- Ties a spring-loaded shaft sleeve to the driving head below it, and forms the seat on which the sleeve rocks when the shaft is misaligned.
- Datum: underside of the head's floor. The floor is 3 mm thick with a 10 mm hole.
- The sleeve's end face, 11 mm across, rests 6 mm above datum. It has an M6 hole 18.5 mm deep.
- A spring pulls the screw up against the floor with 123 N. The sleeve must stay upright against a 0.8 N m side moment.
- The sleeve can be pushed in 3 mm, taking the screw down with it.
- Room below the floor: 21 mm across, down to a plate 6 mm under datum with a 13 mm hole.
- Dry cabinet, 30,000 a year.

The seat width decides this screw. The sleeve tips over the flange's rim, so a 19 mm flange holds it straight up to 123 N × 9.5 mm = 1.2 N m, and it still fits the 21 mm space.

The flange is only 2.5 mm thick. After 3 mm of push-in it stops 0.5 mm short of the plate. The driving cap below it, 11 mm across, goes into the plate's 13 mm hole. A 5 mm hexagon socket serves the driver.

A 9 mm shank, 6 mm long, seats on the sleeve's end and sets the 3 mm of free travel whatever the tightening. In the 10 mm hole it has room to lean. Beyond it are 13 mm of M6, the first 2 mm a 4.7 mm relief. There, 1.2 N m would give about 115 MPa even if the shoulder took no share.

I cold head it from C10C steel, roll the thread and zinc plate it.

CAD program (CadQuery, mm):

```python
"""Link screw."""

from math import cos, radians
import cadquery as cq

COLLAR_Z = 74
STEM_L = 31
HEAD_T = 2
FLOOR_DEEP = 12
LINK_D, LINK_PITCH, LINK_THREAD, LINK_SHANK, LINK_KEY, LINK_KEY_DEEP = 6, 1, 13, 9, 5, 3
LINK_FLANGE, LINK_FLANGE_T, LINK_CAP, LINK_HEAD_T = 19, 2.5, 11, 5
RELIEF_UNDER, RELIEF_L = 1.3, 2  # of rolled threads, in pitches
SPRING_L = 23
CHAMFER = 0.5
SPRING_Z = COLLAR_Z + HEAD_T
SLEEVE_Z = SPRING_Z + SPRING_L
LINK_Z = COLLAR_Z - FLOOR_DEEP
LINK_SHOULDER = SLEEVE_Z - STEM_L - LINK_Z


def screw_end(shoulder, d, pitch, length):
    """Relief and thread beyond a shoulder."""
    neck = (d - RELIEF_UNDER * pitch) / 2
    start, tip = shoulder + RELIEF_L * pitch, shoulder + length
    return [(neck, shoulder), (neck, start), (d / 2, start), (d / 2, tip), (0, tip)]


def link_profile():
    """Shoulder screw with a wide flat flange, on whose rim the sleeve rocks: z = 0 on the flange."""
    cap, rim = LINK_CAP / 2, LINK_FLANGE / 2
    return [
        (0, -LINK_HEAD_T), (cap - CHAMFER, -LINK_HEAD_T), (cap, -LINK_FLANGE_T), (rim - CHAMFER, -LINK_FLANGE_T), (rim, CHAMFER - LINK_FLANGE_T),
        (rim, 0), (LINK_SHANK / 2, 0), (LINK_SHANK / 2, LINK_SHOULDER), *screw_end(LINK_SHOULDER, LINK_D, LINK_PITCH, LINK_THREAD),
    ]


def turned(profile):
    """A round piece from its (r, z) outline."""
    return cq.Workplane("XZ").polyline(profile).close().revolve(360, (0, 0, 0), (0, 1, 0))


key = (
    cq.Workplane("XY", origin=(0, 0, -LINK_HEAD_T))
    .polygon(6, LINK_KEY / cos(radians(30)))
    .extrude(LINK_KEY_DEEP)
)
screw = turned(link_profile()).cut(key)

result = screw
```
